Design the propeller that turns anticlockwise, seen from above, on a 16 g toy quadcopter. Each craft has two, so the need is 200,000 a year. Two more propellers turn the other way, and the assembler must be able to tell the hands apart.

Take the motor's front face as zero height. The 0.8 mm steel shaft ends at 5.0 mm with a 0.15 mm chamfer. A bearing nose stands 0.3 mm high round it. The motor's cover reaches 1.1 mm and has a 3.8 mm hole for the shaft. Nothing may stand above 9 mm. Neighbouring rotor axes are 32 mm apart, and the discs must not touch.

We want about 8 g of lift at 45,000 rpm for 0.26 mN m; the motor can peak at 0.4 mN m. Owners replace broken propellers with their fingers. Indoor use, with frequent knocks.

Frequent knocks call for a tough plastic, so this is PA6, injection moulded with a parting surface that follows the twist of the blades.

A 31 mm diameter leaves 1 mm between neighbouring discs. The two blades are up to 4.6 mm wide, cambered by 5%, and pitched from 24° at the hub to 14° at the tip. I estimate that this gives the 8 g, but it needs a thrust stand to prove it. Along the middle of their width the blades are mostly 0.53 to 0.65 mm thick, kept thin but still able to fill; they thin out to rounded edges of 0.28 mm in front and 0.21 mm behind.

The hub starts 0.9 mm above the motor's face, clear of the bearing nose, and stops on the shaft's chamfer. Its bore is 0.75 mm over the last 0.8 mm only and a free fit below, so that fingers can pull it off. Those 0.75 mm must be held to ±0.03 mm, off a ground core pin: a bore of 0.80 mm would not grip at all. I estimate at least 7 N of grip, which at 0.4 mm radius holds 2.8 mN m against the motor's 0.4.

A small pip under each blade marks the hand.

The part in FreeCAD (millimetres):

```python
"""Propeller CCW: z = 0 is the hub's underside, 0.9 mm above the motor's face.

CAP_Z (top of the motor's cover), SEAT_Z, MOTOR_Z and PROP_Z are heights above the ground that the craft stands on.
"""

import math
import FreeCAD as App
import Part
from FreeCAD import Vector

DRAFT = 1
STACK = 0.2  # play where the sizes of two pieces add up
CAP_Z = 20
CAP_T = 0.9
PIP_D = 1.2
PIP_H = 0.2
SHAFT_D = 0.8
SHAFT_OUT = 5
SEAT_Z = CAP_Z - CAP_T  # underside of the cap
MOTOR_Z = SEAT_Z - STACK  # the motor's front face
PROP_D, PROP_Z, HUB_H = 31, 19.8, 5.2
STEM_D, HUB_D, HUB_LOW, HUB_HIGH, HUB_FLAT = 2.6, 3.2, 2.5, 3.8, 1.2
PINHOLE_D = 0.6
BORE_D, GUIDE_D, GRIP_L = SHAFT_D - 0.05, SHAFT_D + 0.03, 0.8  # only the bore's end grips, so fingers pull it off
BORE_L = MOTOR_Z + SHAFT_OUT - PROP_Z - 0.05  # the hub stops on the chamfer of the shaft's tip
BLADE_Z, CAMBER, BLADE_NOSE, BLADE_TAIL = 3.15, 0.05, 0.14, 0.105  # height of the chords, rise of the mean line over its chord, radii of the edges
BLADE_CHORD, BLADE_SWEEP, BLADE_PITCH = (1.5, 5.2, 6.8), (0.15, 0, -0.3), (26, 18.5, 14)  # on the axis, halfway and at the tip; an ellipse rounds the chord off
BLADE_T = (0.65, 0.6, 0.53)  # as thin as nylon fills
BLADE_STATIONS = range(3, 88, 7)  # angles round that ellipse


def lean(height, angle=DRAFT):
    return height * math.tan(math.radians(angle))


def blade_sections():
    """From root to tip: a plane in the middle of the chord, with x toward the leading edge and y toward the upper face; the chord; the thickness."""
    for station in BLADE_STATIONS:
        s = math.sin(math.radians(station))
        chord, sweep, pitch, thickness = (root * (1 - s) * (1 - 2 * s) + 4 * half * s * (1 - s) + tip * s * (2 * s - 1) for root, half, tip in (BLADE_CHORD, BLADE_SWEEP, BLADE_PITCH, BLADE_T))
        chord *= math.cos(math.radians(station))
        edge = BLADE_NOSE + BLADE_TAIL
        turn = App.Rotation(Vector(0, 1, lean(1, pitch)), Vector(0, -lean(1, pitch), 1), Vector(1, 0, 0), "ZXY")
        plane = App.Placement(Vector(s * PROP_D / 2, sweep, BLADE_Z + lean(sweep, pitch)), turn)
        yield plane, chord, edge + (thickness - edge) * math.tanh(chord ** 2 / 2)


def both_sides(shape):
    return [shape, shape.rotated(Vector(0, 0, 0), Vector(0, 0, 1), 180)]


def propeller():
    """Two cambered, round-edged blades on a domed hub, to turn anticlockwise."""
    sections = []
    for plane, chord, thickness in blade_sections():
        nose, tail, rise = chord / 2 - BLADE_NOSE, BLADE_TAIL - chord / 2, CAMBER * chord
        arcs = [
            ((tail, BLADE_TAIL), (0, rise + thickness / 2), (nose, BLADE_NOSE)),
            ((nose, BLADE_NOSE), (chord / 2, 0), (nose, -BLADE_NOSE)),
            ((nose, -BLADE_NOSE), (0, rise - thickness / 2), (tail, -BLADE_TAIL)),
            ((tail, -BLADE_TAIL), (-chord / 2, 0), (tail, BLADE_TAIL)),
        ]
        sections.append(Part.Wire([Part.Arc(*[plane.multVec(Vector(x, y, 0)) for x, y in arc]).toShape() for arc in arcs]))
    blade = Part.makeLoft(sections, True, False, False, 8)

    # the dome leaves the hub's side upright
    width, height = (HUB_D - HUB_FLAT) / 2, HUB_H - HUB_HIGH
    radius = (width ** 2 + height ** 2) / (2 * width)
    half = math.atan2(width, height)
    dome = Part.Arc(Vector(0, HUB_D / 2, HUB_HIGH),
                    Vector(0, HUB_D / 2 - radius * (1 - math.cos(half)), HUB_HIGH + radius * math.sin(half)),
                    Vector(0, HUB_FLAT / 2, HUB_H)).toShape()
    points = [(HUB_FLAT / 2, HUB_H), (PINHOLE_D / 2, HUB_H), (PINHOLE_D / 2, BORE_L), (BORE_D / 2, BORE_L), (BORE_D / 2, BORE_L - GRIP_L), (GUIDE_D / 2, BORE_L - GRIP_L - 0.2),
              (GUIDE_D / 2, 0.3), (GUIDE_D / 2 + 0.15, 0), (STEM_D / 2 - lean(HUB_LOW), 0), (STEM_D / 2, HUB_LOW - 1), (HUB_D / 2, HUB_LOW), (HUB_D / 2, HUB_HIGH)]
    outline = Part.makePolygon([Vector(0, r, z) for r, z in points])
    hub = Part.Face(Part.Wire([dome] + outline.Edges)).revolve(Vector(0, 0, 0), Vector(0, 0, 1), 360)
    return hub.multiFuse(both_sides(blade)).removeSplitter()


plane, chord, thickness = list(blade_sections())[2]
deep = thickness / 2 + PIP_H
pip = Part.makeCone(PIP_D / 2, PIP_D / 2 - lean(deep, 30), deep,
                    plane.multVec(Vector(0, CAMBER * chord, 0)), plane.Rotation.multVec(Vector(0, -1, 0)))
prop = propeller().multiFuse(both_sides(pip)).removeSplitter()

result = prop
Part.show(result)
```
